Please design the rear axle for a bicycle with wide tyres. It is fixed in the frame, and the wheel turns round it on two 6001 bearings with 12 mm bores.

From the wheel's mid-plane, the bearings' centres are 75.7 mm to the left and 58.2 mm to the right. The dropouts' inner faces are at 95 mm on both sides; they are 5 mm thick, with slots 12.4 mm wide. Inside each dropout sits a locknut 6 mm thick. Outside come a 2.5 mm washer and a nut 10.8 mm high. All nuts are M12 x 1.25.

The worst load comes when the rider stands on a pedal in top gear: chain pull then puts about 2.55 kN on the right-hand bearing. Salt water will reach it. We build 20,000 bicycles a year.

The right-hand bearing stands 36.8 mm inside its dropout, and that decides the material. If the ends are taken as simply supported, 2.55 kN there bends the axle with 2,550 x 153.2 x 36.8/190 = 76 Nm. In a 12 mm bar that is about 450 MPa. Ordinary structural steel would yield, so I use 42CrMo4, bought as bright bar already quenched and tempered.

The diameter stays 12 mm throughout, a slip fit in the bearings, with no shoulder to raise the stress. Spacers and locknuts fix the bearings endwise instead.

Each end runs 20 mm past the dropout's inner face, which makes 230 mm in all. Dropout, washer and nut take 18.3 mm of that, so the nut is fully threaded with 1.7 mm to spare. The threads are rolled, 29 mm long, and so reach past the inner locknuts but stop 6 mm short of the nearer bearing. Ends are chamfered 0.5 mm, and a phosphate coat holds oil against rust.

The model, in CadQuery:

```python
"""Rear axle."""

import cadquery as cq

REAR_SPACING = 190
AXLE_D = 12
AXLE_OVER = 20

spacing = REAR_SPACING

r, end = AXLE_D / 2, spacing / 2 + AXLE_OVER

result = (
    cq.Workplane("XY", origin=(0, 0, -end))
    .circle(r)
    .extrude(2 * end)
    .faces("<Z or >Z")
    .edges()
    .chamfer(0.5)
)
```
